At the bottom of a sorting chute, this piece stops the cubes from leaving and students lift them out over it. Heights are above the table.

It fixes to the flat outer ends of two printed cheeks. Their inner faces are 117 mm apart, and each has an M3 clearance hole at height 40, the two being 133.8 mm apart. The cheeks' ends are 13 mm wide there and reach up to 45. Below, a separate stop plate closes the gap over the floor. Its tabs lie loose in recesses in the cheeks' ends, 4 mm wide, from height 22 to 31, flush with the surface, and your piece has to keep them in. A 20 mm cube of 20 g arrives after falling 35 mm, about 7 mJ, and its leading edge touches at a height of about 38. Make 50 a year for indoor use.

A flat strip does both jobs, so I cut it from 3 mm acrylic on the laser. A blow of 7 mJ is nothing to it.

It spans heights 22 to 45. The lower edge starts level with the stop plate's tabs and covers them completely, so they need no screws of their own. The upper edge is flush with the cheeks and stands 7 mm above the point where a cube touches, yet is low enough to reach over.

The strip is 143 mm long, which matches the outsides of the cheeks' ends, and its corners are rounded to 3 mm for the hands that reach in. Two 3.3 mm holes take M3 screws. Undoing those two frees the strip and the stop together.

The model, in CadQuery:

```python
"""Chute end, drawn lying flat: x runs from the chute's middle, y is the height above the table."""

import cadquery as cq

T = 3  # cast acrylic, from sheets gauged to within 0.15
M3_FREE = 3.3
CHUTE_HALF = 58.5
CHEEK_EAR = 13
CHEEK_SCREW = 8.4
CHEEK_SCREW_Z = 40
STRIP_Z = (22, 45)

CHUTE_LUG = CHUTE_HALF + CHEEK_SCREW

result = (
    cq.Workplane("XY")
    .center(0, (STRIP_Z[0] + STRIP_Z[1]) / 2)
    .rect(2 * (CHUTE_HALF + CHEEK_EAR), STRIP_Z[1] - STRIP_Z[0])
    .extrude(T)
    .edges("|Z")
    .fillet(3)
    .cut(
        cq.Workplane("XY")
        .pushPoints([(-CHUTE_LUG, CHEEK_SCREW_Z), (CHUTE_LUG, CHEEK_SCREW_Z)])
        .circle(M3_FREE / 2)
        .extrude(T)
    )
)
```
